This part closes a robot's water tank from below, fixes it to the chassis and forms its filler neck. Measure from the robot's centre on the chassis deck, z up. The tank's shell has 1.6 mm walls and is 106 mm wide from y -75 to -96, with a channel 16 mm wide to the filler at (42, -37.2). Posts 5.6 mm thick and 8.8 mm high, for 2.6 mm screws, stand at (±59, -86) and (42, -17.7). At the filler a gland of 13.8 mm, from z 1.1 to 3.1, holds an 11 x 1.5 mm O-ring over a hole of 11.8 mm. A soft stopper 8.6 mm across comes in from below. Deck ribs rise to z 2.8. The tank holds 60 g of water, and below the deck there is 8 kPa of suction.

Water and suction meet at the filler, so the neck's seal decides the shape. The neck is 11.4 mm across, which squeezes the O-ring from 1.5 to 1.2 mm, and a chamfer leads it in. Its 8.3 mm bore grips the stopper.

The plate is ABS, like the shell it is welded to, 1.6 mm thick and 0.5 mm above the ribs. A tongue 1 mm thick and 1.2 mm high fits inside the shell's wall and locates it for welding.

The posts are taller than the plate's level, so each ear is a hollow cup that drops over its post and rests on top. Two ears hold the tank's ends. The third lies 19.5 mm beyond the neck and keeps it down in its gland when the stopper is pushed in. Neck and cups all open up or down, so the mould needs no side core.

The model, in CadQuery:

```python
"""Rear tank floor. Here z = 0 is the window's glass, 12.5 mm below the chassis deck."""

import math
import cadquery as cq

DRAFT = 0.6  # ribs, bosses and bores
LEAD_IN = 0.3  # at the mouths of pilot holes, seats and bores
BOSS = 5.6
CLEAR = 2.9
WALL = 2
FLOOR_Z = 10.5
DECK_Z = FLOOR_Z + WALL
FILLER_X, FILLER_Y = 42, {1: 36.2, -1: -37.2}
NECK_D, NECK_BORE = 11.4, 8.3
TANK_L = 106
TANK_IN = 75
TANK_OUT = 96
TANK_Z = 15.8
TANK_WALL = 1.6
TANK_RIM, TONGUE_H = TANK_Z + TANK_WALL, 1.2
ARM_W = 16
TANK_EAR_X, TANK_EAR_Y, TANK_EAR_Z, ARM_EAR = 59, 86, 21.3, 19.5
TANK_EARS = {end: [(TANK_EAR_X, end * TANK_EAR_Y), (-TANK_EAR_X, end * TANK_EAR_Y), (FILLER_X, y - end * ARM_EAR)] for end, y in FILLER_Y.items()}


def level(z):
    return cq.Workplane("XY", origin=(0, 0, z))


def tank_block(end, inset, z, height):
    block = (
        level(z)
        .center(0, end * (TANK_IN + TANK_OUT) / 2)
        .rect(TANK_L - 2 * inset, TANK_OUT - TANK_IN - 2 * inset)
        .extrude(height)
        .edges("|Z")
        .fillet(4 - inset)
    )
    # the channel from the filler
    width = ARM_W - 2 * inset
    arm = (
        level(z)
        .center(FILLER_X, (FILLER_Y[end] + end * (TANK_IN + 6)) / 2)
        .slot2D(TANK_IN + 6 - abs(FILLER_Y[end]) + width, width, 90)
        .extrude(height)
    )
    return block.union(arm)


end = -1

ears, filler = TANK_EARS[end], (FILLER_X, FILLER_Y[end])

side_ears = level(TANK_Z).center(0, end * TANK_EAR_Y).slot2D(2 * TANK_EAR_X + 10.4, 10.4).extrude(TANK_WALL)
# the third ear holds the neck down in its gland
arm_ear = (
    level(TANK_Z)
    .center(FILLER_X, FILLER_Y[end] - end * ARM_EAR / 2)
    .slot2D(ARM_EAR + 10.4, 10.4, 90)
    .extrude(TANK_WALL)
)
floor = tank_block(end, 0, TANK_Z, TANK_WALL).union(side_ears).union(arm_ear)

# tongue for the weld
tongue = tank_block(end, TANK_WALL + 0.1, TANK_RIM, TONGUE_H).cut(
    tank_block(end, TANK_WALL + 1.1, TANK_RIM, TONGUE_H)
)
floor = floor.union(tongue)

# screw bosses on the ears, bored from below
ear_top = TANK_EAR_Z + TANK_WALL
floor = (
    floor
    .union(level(TANK_RIM).pushPoints(ears).circle(9.2 / 2).extrude(ear_top - TANK_RIM, taper=DRAFT))
    .cut(level(TANK_EAR_Z).pushPoints(ears).circle(CLEAR / 2).extrude(TANK_WALL))
    .cut(level(TANK_Z).pushPoints(ears).circle((BOSS + 0.4) / 2).extrude(TANK_EAR_Z - TANK_Z, taper=DRAFT))
)

# filler neck
slope = math.tan(math.radians(DRAFT))
tip = NECK_D / 2 - (TANK_Z - DECK_Z) * slope
neck = (
    cq.Workplane("XZ", origin=(*filler, 0))
    .polyline([
        (0, TANK_Z),
        (NECK_D / 2, TANK_Z),
        (tip + 0.4 * slope, DECK_Z + 0.4),
        (tip - 0.4, DECK_Z),  # leads into the O-ring
        (0, DECK_Z),
    ])
    .close()
    .revolve(360, (0, 0), (0, 1))
)
bore = level(DECK_Z).center(*filler).circle(NECK_BORE / 2).extrude(TANK_RIM - DECK_Z, taper=DRAFT)
mouth = level(DECK_Z).center(*filler).circle(NECK_BORE / 2 + LEAD_IN).extrude(LEAD_IN + 0.1, taper=45)

result = floor.union(neck).cut(bore).cut(mouth)
```
